- Two of these, one each side of a block, form the rocking lever of an arm support. 1,200 a year.
- Datum: the lift pivot (0, 0), x toward the arm, y up. An 8 mm shoulder screw runs here and another at (0, 33), where the lever's tail is hinged.
- The body of the block between the plates spans x = 14 to 78 and y = 18 to 48. M4 screws hold each plate at (23, 23), (23, 43), (72, 23) and (72, 43). The first and last go into 6 mm dowels that locate the plate.
- A link's 5 mm bolt at (68, 61) pulls with 300 N, shared by two plates.
- A bolt with a 6 mm wide tooth slides 5 mm on the strut that carries the lever. Slid in, its tip 10 below the lift pivot, it must stop the lever's x axis rising past 45 degrees off straight down, with 480 N on one plate, and leave it free below that. Drawn back, its tip 15 below the pivot, it must let the lever pass.
- Room: 100 × 95. Sweat and dust.

All the holes are parallel and the loads lie in the plate's plane, so this is a flat profile: 4 mm 6061-T6, cut by laser. The link puts 150 N on each plate, only 7.5 MPa under the 5 mm bolt.

What matters is that two plates line up. The pivot and dowel holes are cut small, then reamed in one jig, the dowels' to 6.02. Any two plates then match, and one outline serves both sides of both arms.

Round the pivots the edge has a radius of 13. Below the lift pivot it steps in to 9.5, which gives the tooth room, with 5.5 mm left round the hole. The step's face is set 3 mm off a radial line, so it meets the tooth's side flat at 45 degrees.

An ear of radius 10 rises to the link's bolt. The whole plate is 91 × 84. It is tumbled and powder-coated, with the fits masked.

CAD program (CadQuery, mm):

```python
"""Side plate. The pivots and the dowels' holes are reamed in one jig, so any two plates line up on a block."""

import math
import cadquery as cq

EDGE = 0.5  # broken edges and lead-ins
CLEAR = {3: 3.2, 4: 4.5, 5: 5.3, 6: 6.6}  # clearance holes
SLIP = 0.02  # onto the reamed hole that goes over a dowel
LIFT_PARKED = 45
SHOULDER_D = 8
PLATE_T = 4
ROD_UP = 33
PIVOTS = ((0, 0), (0, ROD_UP))  # the lift axis and the tail's pin
PLATE_BOSS_R, PLATE_HALF, PLATE_NECK, PLATE_R = 13, 16.5, 22, 5
EAR, EAR_R, EAR_FOOT = (68, 61), 10, 50
PLATE_SCREW = 4
PLATE_SCREWS = [(x, ROD_UP + y) for x in (23, 72) for y in (-10, 10)]
DOWELS = PLATE_SCREWS[::3]
DOWEL_D = 6
PARK_TOOTH_W = 6
PARK_RELIEF_R, PARK_RELIEF_TO = 9.5, 10  # its notch in the side plate
LINK_END_BORE = 5


def polar(radius, degrees, center=(0, 0)):
    angle = math.radians(degrees)
    return (center[0] + radius * math.cos(angle), center[1] + radius * math.sin(angle))


def nearest(body, *spots):
    upright = body.edges("|Z")
    return body.newObject(
        [upright.edges(cq.selectors.NearestToPointSelector((x, y, PLATE_T / 2))).val() for x, y in spots]
    )


def plate_blank():
    """Under the lift axis the boss steps in, and gives the park bolt room from the parked angle down."""
    low, high, front = ROD_UP - PLATE_HALF, ROD_UP + PLATE_HALF, EAR[0] + EAR_R
    step_out, step_in = (-LIFT_PARKED - math.degrees(math.asin(PARK_TOOTH_W / 2 / r)) for r in (PLATE_BOSS_R, PARK_RELIEF_R))
    relief_start, relief_end = polar(PARK_RELIEF_R, step_in), polar(PARK_RELIEF_R, PARK_RELIEF_TO)
    blank = (
        cq.Workplane("XY")
        .moveTo(*relief_start)
        .threePointArc(polar(PARK_RELIEF_R, (step_in + PARK_RELIEF_TO) / 2), relief_end)
        .lineTo(PLATE_NECK, low)
        .lineTo(front, low)
        .lineTo(front, EAR[1])
        .threePointArc(polar(EAR_R, 145 / 2, EAR), polar(EAR_R, 145, EAR))
        .lineTo(EAR_FOOT, high)
        .lineTo(PLATE_NECK / 3, high)
        .lineTo(*polar(PLATE_BOSS_R, 110, (0, ROD_UP)))
        .threePointArc(polar(PLATE_BOSS_R, 145, (0, ROD_UP)), (-PLATE_BOSS_R, ROD_UP))
        .lineTo(-PLATE_BOSS_R, 0)
        .threePointArc(polar(PLATE_BOSS_R, 270 + step_out / 2), polar(PLATE_BOSS_R, step_out))
        .close()
        .extrude(PLATE_T)
    )
    blank = nearest(blank, relief_end, (PLATE_NECK, low), (EAR_FOOT, high), (PLATE_NECK / 3, high)).fillet(PLATE_R)
    blank = nearest(blank, (front, low)).fillet(2)
    return nearest(blank, relief_start).fillet(EDGE)


plate = (
    plate_blank()
    .faces(">Z")
    .workplane(origin=(0, 0, PLATE_T))
    .pushPoints(PIVOTS)
    .hole(SHOULDER_D)
)
plate = (
    plate.edges("%CIRCLE")
    .filter(lambda e: abs(e.radius() - SHOULDER_D / 2) < 1e-4)
    .chamfer(EDGE)
)
plate = (
    plate.faces(">Z")
    .workplane(origin=(0, 0, PLATE_T))
    .pushPoints([EAR])
    .hole(CLEAR[LINK_END_BORE])
    .pushPoints(PLATE_SCREWS)
    .hole(CLEAR[PLATE_SCREW])
    .pushPoints(DOWELS)
    .hole(DOWEL_D + SLIP)
)

result = plate
```
